A sealed gripper's jaw carries the customer's finger and slides 10.2 mm in a plain guide; 1,600 a year. Datum: centre of the finger face, X outward, Z up, mm, jaw open.
- Finger: two M6, 15 apart in Z, with 9 mm centring sleeves.
- Guide: 27.975 square, 4.5 corners, hard-anodised aluminium, from X -17.1 inward. Play 0.05 at most; mounting screws may press its roof down by 0.02.
- Rubber seal: touches from X -15.7 to -11.3 and needs rounded corners.
- Drive: a hook 14 wide and 5 thick on a 4.6 web, leaning 40° from upright, top inward. Its outer face crosses X -36.5 at Z -0.65. Push 1.5 kN, pull 0.9 kN at most.
- With the jaw shut, a crossbar lies beyond X -47.3 up to Z -3.3, and the jaw's half ends at X -50.8.
- Static loads: 1,200 N in Z; 70, 45 and 35 N m about X, Y and Z.

A sliding part that must stand 70 N m calls for a hard, accurate surface, so the jaw is 16MnCr5, milled, case-hardened and ground. At 27.955 x 27.935 it has 0.02 mm of play across and 0.04 in height, which leaves 0.02 when the roof is pressed down.

The front 17 mm is a nose with 9 mm corners for the seal. Travel and seal contact together need 10.2 + 4.4 = 14.6. Behind it the section becomes an octagon with flats 18.3 wide for the moments; its cut corners let air and grease pass.

A sloping T-slot, 14.4 wide and 5.15 deep, takes the hook. Its mouth is only 6 wide, so the lower flat carries on beside it. A ridge on the inner end extends the slot's lips by 4.5 mm above the crossbar. The lips' lower ends are notched clear of the guide's floor. A 10 mm cross hole stores grease.

The part in CadQuery (millimetres):

```python
"""Jaw. Origin: the middle of the face that takes the finger; the jaw runs toward -X."""

import math
import cadquery as cq

M6 = (6, 1.0)
EDGE = 0.3
FINE_EDGE = 0.2
POINT = 0.5 / math.tan(math.radians(59))  # length of a drill's point, per mm of diameter
COAT = 0.025
STROKE = 10  # each jaw
JAW_Z, JAW_OPEN_X = 63.5, 61
GUIDE_W, GUIDE_H = 28, 28
GUIDE_PLAY, BOLT_SINK = 0.02, 0.02  # each jaw is ground to its guide; four M5 screws from above press the roof down by BOLT_SINK
JAW_W, JAW_H, JAW_R = GUIDE_W - COAT - GUIDE_PLAY, GUIDE_H - COAT - GUIDE_PLAY - BOLT_SINK, 9
JAW_EDGE = 0.5  # the seal goes on over it
NOSE_L, NOSE_RAMP = 17, 30  # the round-cornered nose is the seal's track; behind it the jaw widens to an octagon
JAW_L, JAW_CORNER, JAW_CORNER_R, JAW_LEAD = 45.5, 4.2, 1.5, 0.6  # the cut corners are channels for air and grease
HORN_L, HORN_W, HORN_TIP_H, HORN_Z = 4.5, 25, 5, 3  # a ridge on the inner end carries the T-slot's lips on, over the wedge's crossbar
LIP_BLUNT, LIP_BLUNT_R = 1.2, 0.5  # a notch under the jaw lifts the lips' lower ends off the guide
WELL_D, WELL_X = 10, -27  # grease well across the jaw, behind the T-slot
FINGER_PITCH = 15
FINGER_THREAD_L, FINGER_DRILL_L = 14, 17
SLEEVE_D, SLEEVE_SEAT_L = 9, 2.1  # 9 H7 seat for a ZBH-9 centring sleeve
WEDGE_ANGLE = 40  # from the piston's axis
SLOPE = math.tan(math.radians(WEDGE_ANGLE))
WEDGE_FOOT_X = 24.5
HOOK_T = 5
HOOK_RUN = HOOK_T / math.cos(math.radians(WEDGE_ANGLE))  # a hook's thickness along X
HOOK_PLAY, HOOK_SLOT_W = 0.15, 14.4
WEB_SLOT_W = 6  # narrow, so that the jaw's lower flat runs on beside it as two lands
JAW_RUN = STROKE + HOOK_PLAY * HOOK_RUN / HOOK_T  # the stroke and the hooks' backlash
LIFT = JAW_RUN / SLOPE  # the piston's stroke
WEDGE_SHUT_Z = JAW_Z - GUIDE_H / 2 + 1.2
WEDGE_Z = WEDGE_SHUT_Z + LIFT


def core(thread):
    """The tap drill of a thread."""
    return round(thread[0] - thread[1], 1)


def drilling(*steps, mouth=EDGE, point=True):
    """A stepped hole down from z = 0: each step is (diameter, depth)."""
    first = steps[0][0] / 2
    outline, top = [(0, 0), (first + mouth, 0)], mouth
    for d, depth in steps:
        outline += [(d / 2, -top), (d / 2, -depth)]
        top = depth
    outline.append((0, -top - point * POINT * steps[-1][0]))
    return cq.Workplane("XZ").polyline(outline).close().revolve(360, (0, 0, 0), (0, 1, 0))


def cut(body, hole, places, facing):
    """Sinks the hole at each place into a face that looks the given way."""
    for place in places:
        body = body.cut(hole.val().moved(cq.Plane(place, normal=facing).location))
    return body


HOOK_PLANE = (
    cq.Workplane(
        cq.Plane(
            (WEDGE_FOOT_X - JAW_OPEN_X, 0, WEDGE_Z - JAW_Z),
            xDir=(SLOPE, 0, -1),
            normal=(-1, 0, -SLOPE),
        )
    )
    .workplane(offset=-HOOK_PLAY / 2)
    .plane
)
BLUNT_AT = (HOOK_PLANE.origin.z + JAW_H / 2) / math.cos(math.radians(WEDGE_ANGLE)) - (HOOK_T + HOOK_PLAY + LIP_BLUNT) * SLOPE, 0, HOOK_T


def octagonal_body():
    """The jaw behind its nose: four flats and four cut corners."""
    return (
        cq.Workplane("YZ")
        .rect(JAW_W, JAW_H)
        .extrude(-JAW_L)
        .edges("|X")
        .chamfer(JAW_CORNER)
        .edges("|X")
        .fillet(JAW_CORNER_R)
    )


# Nose, ramp and octagonal body
track = cq.Sketch().rect(JAW_W, JAW_H).vertices().fillet(JAW_R)
nose = cq.Workplane("YZ").placeSketch(track).extrude(-NOSE_L)
ramp = (
    cq.Workplane(cq.Plane((-NOSE_L, 0, 0), xDir=(0, 1, 0), normal=(-1, 0, 0)))
    .placeSketch(track)
    .extrude(JAW_L - NOSE_L, taper=-NOSE_RAMP)
)
jaw = (
    ramp.intersect(octagonal_body())
    .union(nose)
    .faces(">X")
    .edges()
    .chamfer(JAW_EDGE)
    .faces("<X")
    .edges()
    .chamfer(JAW_LEAD)
)
horn = (
    cq.Workplane("XZ")
    .polyline(
        [
            (-JAW_L, HORN_Z - HORN_TIP_H / 2 - HORN_L),
            (-JAW_L, HORN_Z + HORN_TIP_H / 2 + HORN_L),
            (-JAW_L - HORN_L, HORN_Z + HORN_TIP_H / 2),
            (-JAW_L - HORN_L, HORN_Z - HORN_TIP_H / 2),
        ]
    )
    .close()
    .extrude(HORN_W / 2, both=True)
)
jaw = jaw.union(horn)

# The T-slot cutter leaves sharp corners
hook_slot = cq.Workplane(HOOK_PLANE).rect(2 * JAW_L, HOOK_SLOT_W).extrude(HOOK_T + HOOK_PLAY)
web_slot = cq.Workplane(HOOK_PLANE).rect(2 * JAW_L, WEB_SLOT_W).extrude(JAW_H)
blunt = (
    cq.Workplane(cq.Plane(HOOK_PLANE.toWorldCoords(BLUNT_AT), xDir=HOOK_PLANE.xDir, normal=(0, 1, 0)))
    .rect(HOOK_T, HOOK_T, centered=False)
    .extrude(JAW_W, both=True)
    .edges("|Y")
    .fillet(LIP_BLUNT_R)
)
jaw = jaw.cut(hook_slot).cut(web_slot).cut(blunt)

sleeve_seat = drilling((SLEEVE_D, SLEEVE_SEAT_L), mouth=FINE_EDGE, point=False)
finger_thread = drilling(
    (M6[0], FINGER_THREAD_L - SLEEVE_SEAT_L), (core(M6), FINGER_DRILL_L - SLEEVE_SEAT_L)
).translate((0, 0, -SLEEVE_SEAT_L))
for hole in (sleeve_seat, finger_thread):
    jaw = cut(jaw, hole, [(0, 0, s * FINGER_PITCH / 2) for s in (-1, 1)], (1, 0, 0))
for side in (-1, 1):
    jaw = cut(jaw, drilling((WELL_D, JAW_W / 2), point=False), [(WELL_X, side * JAW_W / 2, 0)], (0, side, 0))

result = jaw
```
